- Returns a toothed belt at the far end of a robot's linear axis.
- Belt: 25 mm wide, 5 mm pitch, teeth inward. Measured from the idler's axis, the tooth tips must run at 21.2 mm and the belt's back at 25.0 mm, to keep both runs parallel.
- Turns on two 6000 bearings (10 x 26 x 8 mm) on a fixed pin, their outer faces 32 mm apart.
- A loose spacer, 21.6 mm across at its middle and 16 mm long, stands between the inner rings and must be centred until the pin is in.
- Fork around it: 34 mm between cheeks, floor 34 mm from the axis.
- Belt load on the axis 1.5 kN; 600 rpm, reversing.
- 40 needed yearly.

No torque passes through an idler, so it needs no teeth. A plain tread of 42.4 mm diameter carries the tooth tips at the required 21.2 mm, and the part can be turned complete.

Aluminium keeps its inertia low, which helps an axis that reverses constantly. The tread is 27 mm wide for the 25 mm belt. Flanges of 54 mm stand 2 mm above the belt's back and keep 7 mm from the fork's floor.

The outer rings turn with the load fixed in direction, so they need a tight fit: both seats are bored 0.01 mm under 26 mm, with a lead-in. Between them the bore narrows to 22 mm. That leaves a 2 mm shoulder for each ring and holds the spacer to within 0.2 mm of centre.

The second seat is bored in soft jaws after turning the part round.

The part in OpenSCAD (millimetres):

```openscad
// Idler.

$fn = 96;

LEAD_IN = 0.5;
BEARING_PRESS = 0.01;
BELT_PITCH = 5;
BELT_TOOTH = 2.1;
BELT_CORD = 0.57;
PULLEY_TEETH = 30;
PULLEY_WIDTH = 32;
PULLEY_FLANGE = 54;
PULLEY_RIM = 2;
IDLER_BEARING = [10, 26, 8];
IDLER_BORE = 22;
PULLEY_RADIUS = PULLEY_TEETH * BELT_PITCH / 2 / PI;
BELT_LAND = PULLEY_RADIUS - BELT_CORD;

// A body of revolution about z, from corners [diameter, z].
module turned(corners) {
    rotate_extrude()
        polygon([for (c = corners) [c[0] / 2, c[1]]]);
}

// One half, from the middle of the bore round to the tread.
function idler_profile() =
    let (
        w = PULLEY_WIDTH / 2,
        rim = PULLEY_RIM + 0.5,
        tread = round(20 * (BELT_LAND - BELT_TOOTH)) / 10,
        bore = IDLER_BORE,
        seat = IDLER_BEARING[1] - BEARING_PRESS
    )
    [
        [bore, w - IDLER_BEARING[2]],
        [seat, w - IDLER_BEARING[2]],
        [seat, w - LEAD_IN],
        [seat + 2 * LEAD_IN, w],
        [PULLEY_FLANGE, w],
        [PULLEY_FLANGE, w - rim],
        [tread, w - rim]
    ];

module idler() {
    half = idler_profile();
    turned([
        each half,
        for (i = [len(half) - 1 : -1 : 0]) [half[i][0], -half[i][1]]
    ]);
}

idler();
```
